- Job: hold 1 to 96 loose extraction columns upright under a flat silicone gasket, 138 x 84 x 2 mm, that brings gas to each.
- Columns: 57 mm long, body up to 7 mm across, top rim 1 mm thick and under 9 mm across, in 12 x 8 places at 9 mm pitch.
- The gasket must seal on the rims and stay level however few columns are in.
- It stands in a nest of 128.36 x 86.08 mm with R1.5 corners, 3 mm deep, whose floor is a ledge round an open window of 125.8 x 83.5 mm. Column tips must reach 32 to 34 mm below the nest's floor, into the collection wells.
- Clamp load: up to 3,920 N, in the worst case all on the columns.
- Organic solvents; lifted out by hand.
- 300 a year.

A part-filled frame would let the gasket tip, so the frame itself must stop it. The columns hang in a recess 0.8 mm deep. Their 1 mm rims stand 0.2 mm proud: the gasket seals on them, then lands on the border all round.

At 24 mm high, the frame puts the tips 57 - 24.2 = 32.8 mm below its foot. The foot, 128.16 x 85.88 mm, drops into the nest with 0.2 mm of play. The holes are 7.2 mm, which leaves 1.8 mm between neighbours.

A hollow of 122 x 80 mm, 14 mm deep from below, saves about 0.2 kg and leaves holes only 9.2 mm deep to drill. If the full load lies on the columns, a strip across the nest's 83.5 mm window sees 31 MPa as solid plate, and about 153 MPa between the holes. 6061-T6 yields at 275 MPa. The frame is milled from both sides and anodised against handling.

CAD program (CadQuery, mm):

```python
"""Column frame. Holds 1 to 96 columns. Their rims stand 0.2 over its border, so the gasket seals on them and then bears on the border all round, however it is filled."""

import cadquery as cq

PLATE_L, PLATE_W, PLATE_R, WELL, COLUMNS, ROWS = 127.76, 85.48, 3.2, 9, 12, 8
NEST_PLAY = 0.6
NEST_R = 1.5
RIM_W = 2
RISER_FOOT = 5.5
RISER_PLAY = 0.2
FRAME_H, COLUMN_HOLE = 24, 7.2  # for tabless 1 mL columns, 57 long with a rim of 1
FRAME_HOLLOW, FRAME_RECESS = (122, 80, 6.5, 14), (110, 74, 5.5, 0.8)  # length, width, corner, depth


def centred(length, width, radius):
    return cq.Sketch().rect(length, width).vertices().fillet(radius).reset()


def footprint(play, radius):
    """The ANSI/SLAS 1 footprint, this much longer and wider."""
    return centred(PLATE_L + play, PLATE_W + play, radius)


def riser_outline(play=0):
    return footprint(NEST_PLAY + 2 * RIM_W + play, NEST_R + RIM_W + play / 2)


def stacking_block(height):
    """A body on a foot that fits the nest."""
    foot = cq.Workplane("XY").placeSketch(footprint(NEST_PLAY - RISER_PLAY, PLATE_R)).extrude(RISER_FOOT)
    body = cq.Workplane("XY", origin=(0, 0, RISER_FOOT)).placeSketch(riser_outline()).extrude(height - RISER_FOOT)
    return foot.union(body)


frame = (
    stacking_block(FRAME_H)
    .copyWorkplane(cq.Workplane("XY"))
    .placeSketch(centred(*FRAME_HOLLOW[:3]))
    .cutBlind(FRAME_HOLLOW[3])
    .copyWorkplane(cq.Workplane("XY", origin=(0, 0, FRAME_H)))
    .placeSketch(centred(*FRAME_RECESS[:3]))
    .cutBlind(-FRAME_RECESS[3])
    .copyWorkplane(cq.Workplane("XY"))
    .rarray(WELL, WELL, COLUMNS, ROWS)
    .circle(COLUMN_HOLE / 2)
    .cutBlind(FRAME_H)
)

result = frame
```
